Design the first gear of a small drive, the one that meets the worm. Heights count from the outside of the back plate, z = 0.

The steel worm has one right-hand start of module 0.3, 25° flanks, a pitch diameter of 3.6 mm and 4.2 mm over the crests. Its axis lies at z = 5, 3.7 mm from the gear's axis and at right angles to it. It turns at 16,000 rpm in grease. The reduction is 13:1.

The gear is carried by a steel pinion. Below a shoulder at z = 6.3, the pinion's eight teeth (module 0.3, 20°, shift 0.38) are cut down to 2.21 mm, for as long as you need. Below that is a 1.7 mm hub.

A hard stop loads the teeth with 8 N. In a stall the worm pushes the gear along its axis with 0.9 N, away from the shoulder in one direction. The body's side is 2.3 mm from the axis. 100,000 a year.

The worm's thread slides at π x 3.6 x 16,000/60 = 3 m/s, so I want a metal unlike its steel: brass C360. The blank is turned, broached and then hobbed at the worm's lead angle of 4.8°, right-hand.

Thirteen teeth with a shift of -0.15 fit the 3.7 mm centres. The tips measure 4.41 mm, 0.1 mm inside the body's side. The wheel is 2.4 mm wide and covers most of the 2.95 mm over which worm and teeth overlap. At a hard stop, force over width and module is 8/(2.4 x 0.3) = 11 MPa, low for brass.

The bore is broached to the pinion's eight-tooth profile, which carries the torque. It is 2.19 mm across, 0.02 tight on the 2.21 mm spline, because in one direction only this press resists the axial push. A 1.9 mm pilot hole guides the broach, and chamfers on both sides lead the pinion in.

The model, in CadQuery:

```python
"""Worm wheel. Right-hand helical teeth, at the worm's lead angle.

Drawn from its underside, z = 0 here, which lies at z = 3.9 in the drive; the upper face meets the pinion's shoulder.
"""

import math
import cadquery as cq

PRESS = 0.02  # between a brass bush, sleeve or wheel and its seat
LIGHT_PRESS = 0.01  # between a hardened wheel and the spline or flats that carry its torque
BREAK = 0.1
MODULE = 0.3
PRESSURE_ANGLE = 20
WORM_PRESSURE_ANGLE = 25
BACKLASH = 0.015
WORM_WHEEL_TEETH = 13
PINION_TEETH = 8
WORM_WHEEL_SHIFT = -0.15
PINION_SHIFT = 0.38
WORM_PITCH_D = 3.6
ROOT_RADIUS = 0.38 * MODULE  # left by the hob
WHEEL_LEAD = math.pi * WORM_WHEEL_TEETH * WORM_PITCH_D  # of the worm wheel's helix


def step(start, distance, angle):
    return start[0] + distance * math.cos(math.radians(angle)), start[1] + distance * math.sin(math.radians(angle))


WORM_WHEEL_W = 2.4
WORM_WHEEL_TWIST = 360 * WORM_WHEEL_W / WHEEL_LEAD
WHEEL_BORE = 1.9
SPLINE_D = 2.2
SEAT_D = SPLINE_D + LIGHT_PRESS
WORM_WHEEL_BORE = SEAT_D - PRESS  # over its spline; this press alone holds the wheel against its thrust in one direction


def tip_d(teeth, shift=0):
    return MODULE * (teeth + 2 + 2 * shift)


def gear_outline(teeth, shift=0, pressure_angle=PRESSURE_ANGLE):
    """Involute teeth, the first one on +x."""
    alpha = math.radians(pressure_angle)
    pitch, tip = MODULE * teeth / 2, tip_d(teeth, shift) / 2
    base, root = pitch * math.cos(alpha), tip - 2.25 * MODULE
    thick = MODULE * (math.pi / 2 + 2 * shift * math.tan(alpha)) - BACKLASH
    flank = [base + (tip - base) * (k / 4) ** 1.5 for k in range(5)]

    def half_angle(r):
        roll = math.acos(base / max(r, base))
        return math.degrees(thick / (2 * pitch) + math.tan(alpha) - alpha - math.tan(roll) + roll)

    def at(r, side, angle):
        return step((0, 0), r, angle + side * half_angle(r))

    outline = cq.Workplane("XY").moveTo(*at(root, -1, 0))
    for k in range(teeth):
        middle, gap = 360 * k / teeth, 180 / teeth
        up = [at(r, -1, middle) for r in flank]
        down = [at(r, 1, middle) for r in reversed(flank)]
        outline = (
            outline.lineTo(*up[0])
            .threePointArc(up[1], up[2])
            .threePointArc(up[3], up[4])
            .threePointArc(at(tip, 0, middle), down[0])
            .threePointArc(down[1], down[2])
            .threePointArc(down[3], down[4])
            .lineTo(*at(root, 1, middle))
            .threePointArc(at(root, 0, middle + gap), at(root, -1, middle + 2 * gap))
        )
    face = cq.Face.makeFromWires(outline.close().val())
    corners = [v for v in face.Vertices() if math.hypot(v.X, v.Y) < root + 1e-4]
    return cq.Workplane(face.fillet2D(ROOT_RADIUS, corners))


def spline(d, width):
    """A small pinion's teeth, cut down to stubs of that diameter."""
    teeth = gear_outline(PINION_TEETH, PINION_SHIFT).extrude(width)
    return teeth.intersect(cq.Workplane("XY").circle(d / 2).extrude(width))


def broached(blank, pilot, mouth, profile):
    """A wheel whose pilot hole is chamfered from both sides and broached to the profile that carries its torque."""
    return (
        blank.faces(">Z").workplane().cskHole(pilot, mouth, 90)
        .faces("<Z").workplane().cskHole(pilot, mouth, 90)
        .cut(profile)
    )


blank = (
    gear_outline(WORM_WHEEL_TEETH, WORM_WHEEL_SHIFT, WORM_PRESSURE_ANGLE)
    .rotate((0, 0, 0), (0, 0, 1), -WORM_WHEEL_TWIST / 2)
    .twistExtrude(WORM_WHEEL_W, WORM_WHEEL_TWIST)
)

result = broached(blank, WHEEL_BORE, SPLINE_D + BREAK, spline(WORM_WHEEL_BORE, WORM_WHEEL_W))
```
